- Encloses the 10 W halogen lamp of a spectrophotometer: its light may leave toward the entrance slit only, and its heat must get out at the rear.
- Datum: lamp axis at the instrument's floor; x right, y rearward, z up, in mm.
- Inside stand lamp, bracket and a 25 mm mirror: x -34 to 38, y -14 to 54, up to z 66.
- The beam narrows from that mirror, at (-20,46), to the slit at (-20,-29), at z 53.5.
- Outside: the optics box's wall at y -28 and its lid's edge at y -26; a plastic gutter from x 52 to the right, y -19 to 24, above z 72; a rib of the cover, down to z 93; the wavelength dial, 62 mm in radius about (-85,-74), at z 96.
- The floor has air slots under the lamp house and M3 threads at (-51,38) and (57,38).
- The lamp's leads run out to the rear along the floor.
- A technician removes it to change the lamp.
- 3,000 a year.

Near a halogen lamp I want metal, and a plain box shape suits sheet. It is 1 mm steel, laser cut, folded from one blank and blackened so that it reflects little inside.

Outside it measures 92 x 82 x 74 mm. That clears lamp and mirror by at least 4 mm, and leaves about 3 mm to the optics box's lid and to the gutter.

The beam leaves by an 8 mm hole in the front wall. There, 6.5 mm before the slit, the cone is 25 x 6.5 / 75 = 2.2 mm wide plus the filament's image, so the hole leaves room for setting the lamp.

Air rises from the floor and leaves through five slots, 3 x 18 mm at 5.5 mm pitch, high in the rear wall. Further right the filament would show through them, so they are centred on x -24, behind the mirror and its mount. The mount's shadow on the wall ends at x -9.4, 2 mm to the right of the last slot.

The front and rear walls reach down to 0.5 mm above the floor. A rear wall that ended 14 mm up to let the leads out would show the filament below it, so the leads have a notch 10 mm wide and 14 mm high, centred on x -20, where the mount hides it too. It is open below, so the cover lifts off them. They go round the mount to reach it, and I ask their designer to make them about 40 mm longer.

Walls no wider than their bends would leave each upright corner open by 2.1 mm, and the filament would show there. Below the upper bends the front and rear walls are therefore 92 mm wide and the side walls 79.4 mm, which leaves 0.3 mm, covered by the edge of the front or rear wall. The bends leave a hole of about 2 mm at each upper corner, where the filament would show too; a spot of weld closes it before the cover is blackened.

Two feet turn outward by 14 mm. Their screws sit 8 mm outside the walls, so a driver reaches them from above. The right foot lies 11 mm under the gutter, so the cover doesn't lift straight out: raise it 68 mm, move it 14 mm left and 12 mm rearward together, past gutter and dial, then lift it away.

The model, in FreeCAD:

```python
"""Lamp cover.

The origin is the middle of the cover at the floor: 3.1 mm right of the lamp's axis and 18.2 mm behind it.
HOOD and the optics' points are in the instrument's own frame and only place the beam's hole.
"""

from math import cos, radians, sin
import FreeCAD as App
import Part
from FreeCAD import Vector


def polar(r, angle, about=(0, 0)):
    return about[0] + r * cos(radians(angle)), about[1] + r * sin(radians(angle))


SHEET = 1.5
RIM = 15
BEAM_Y, BEAM_Z, PATH, FOLD = 103, 70, 80, 24
REACH = 100
EXIT_SLIT = (0, BEAM_Y)
FOCUSER = polar(REACH, 180, EXIT_SLIT)
GRATING = polar(PATH, FOLD, FOCUSER)
COLLIMATOR = polar(PATH, 270 - FOLD, GRATING)
ENTRY_SLIT = polar(REACH, 90, COLLIMATOR)
FLOOR = RIM + SHEET
HOOD, HOOD_W, HOOD_D, HOOD_H, HOOD_T, HOOD_SCREWS = Vector(-36, 210, FLOOR), 92, 82, 74, 1, [(-54, 20), (54, 20)]
FLOOR_GAP, CORNER_GAP = 0.5, 0.3  # under the front and rear walls, and between them and the side walls


def rounded(points, radii):
    """Edges along the points, with the square corners rounded."""
    edges = []
    start = points[0]
    for a, b, c, r in zip(points, points[1:], points[2:], radii):
        u, v = (a - b).normalize(), (c - b).normalize()
        first, last = b + u * r, b + v * r
        middle = b + (u + v) * (r * (1 - cos(radians(45))))
        edges.append(Part.LineSegment(start, first).toShape())
        edges.append(Part.Arc(first, middle, last).toShape())
        start = last
    edges.append(Part.LineSegment(start, points[-1]).toShape())
    return edges


def strip(normal, points, t, width):
    """Sheet bent squarely along the points, which lie on its right-hand face; t is also the inside radius."""
    ways = [(b - a).normalize() for a, b in zip(points, points[1:])]
    steps = [normal.cross(way) * t for way in ways]
    left = [step.dot(way) > 0 for step, way in zip(steps, ways[1:])]
    other = [points[0] + steps[0]]
    other += [p + m + n for p, m, n in zip(points[1:], steps, steps[1:])]
    other.append(points[-1] + steps[-1])

    edges = rounded(points, [t + t * turn for turn in left])
    edges.append(Part.LineSegment(points[-1], other[-1]).toShape())
    edges += rounded(other[::-1], [2 * t - t * turn for turn in left[::-1]])
    edges.append(Part.LineSegment(other[0], points[0]).toShape())
    face = Part.Face(Part.Wire(edges))
    face.translate(normal * (-width / 2))
    return face.extrude(normal * width)


def slot(x, y, z, length, width, depth):
    """Upright slot centred on (x, y, z), going depth along -y."""
    r = width / 2
    h = length / 2 - r
    a, b = Vector(x - r, y, z - h), Vector(x + r, y, z - h)
    c, d = Vector(x + r, y, z + h), Vector(x - r, y, z + h)
    wire = Part.Wire([
        Part.Arc(a, Vector(x, y, z - h - r), b).toShape(),
        Part.LineSegment(b, c).toShape(),
        Part.Arc(c, Vector(x, y, z + h + r), d).toShape(),
        Part.LineSegment(d, a).toShape(),
    ])
    return Part.Face(wire).extrude(Vector(0, -depth, 0))


x, y = HOOD_W / 2, HOOD_D / 2
across = [(-x - 14, 0), (-x + HOOD_T, 0), (-x + HOOD_T, HOOD_H - HOOD_T), (x - HOOD_T, HOOD_H - HOOD_T), (x - HOOD_T, 0), (x + 14, 0)]
along = [(y, FLOOR_GAP), (y, HOOD_H), (-y, HOOD_H), (-y, FLOOR_GAP)]
sides = strip(Vector(0, -1, 0), [Vector(px, 0, pz) for px, pz in across], HOOD_T, HOOD_D - 2 * (HOOD_T + CORNER_GAP))
ends = strip(Vector(1, 0, 0), [Vector(0, py, pz) for py, pz in along], HOOD_T, HOOD_W)

# The upper bends stop 2.5 mm short of each corner; a spot of weld, not drawn, closes the hole there
bend = HOOD_H - 2 * HOOD_T
sides = sides.cut([Part.makeBox(HOOD_W + 10, 5, 5, Vector(-x - 5, py - 2.5, bend)) for py in (-y, y)])
ends = ends.cut([Part.makeBox(5, HOOD_D + 10, 5, Vector(px - 2.5, -y - 5, bend)) for px in (-x, x)])
hood = sides.fuse(ends).removeSplitter()

cuts = [Part.makeCylinder(1.7, HOOD_T, Vector(px, py, 0)) for px, py in HOOD_SCREWS]
cuts.append(Part.makeCylinder(4, HOOD_T, Vector(ENTRY_SLIT[0] - HOOD.x, -y, BEAM_Z - FLOOR), Vector(0, 1, 0)))
# The mirror's mount hides the filament from the leads' notch and from the slots
cuts.append(Part.makeBox(10, HOOD_T, 14, Vector(-23 - 5, y - HOOD_T, 0)))
for i in range(5):
    cuts.append(slot(-27 + 5.5 * (i - 2), y, HOOD_H - 18, 18, 3, HOOD_T))
hood = hood.cut(cuts).removeSplitter()

result = hood
Part.show(result)
```
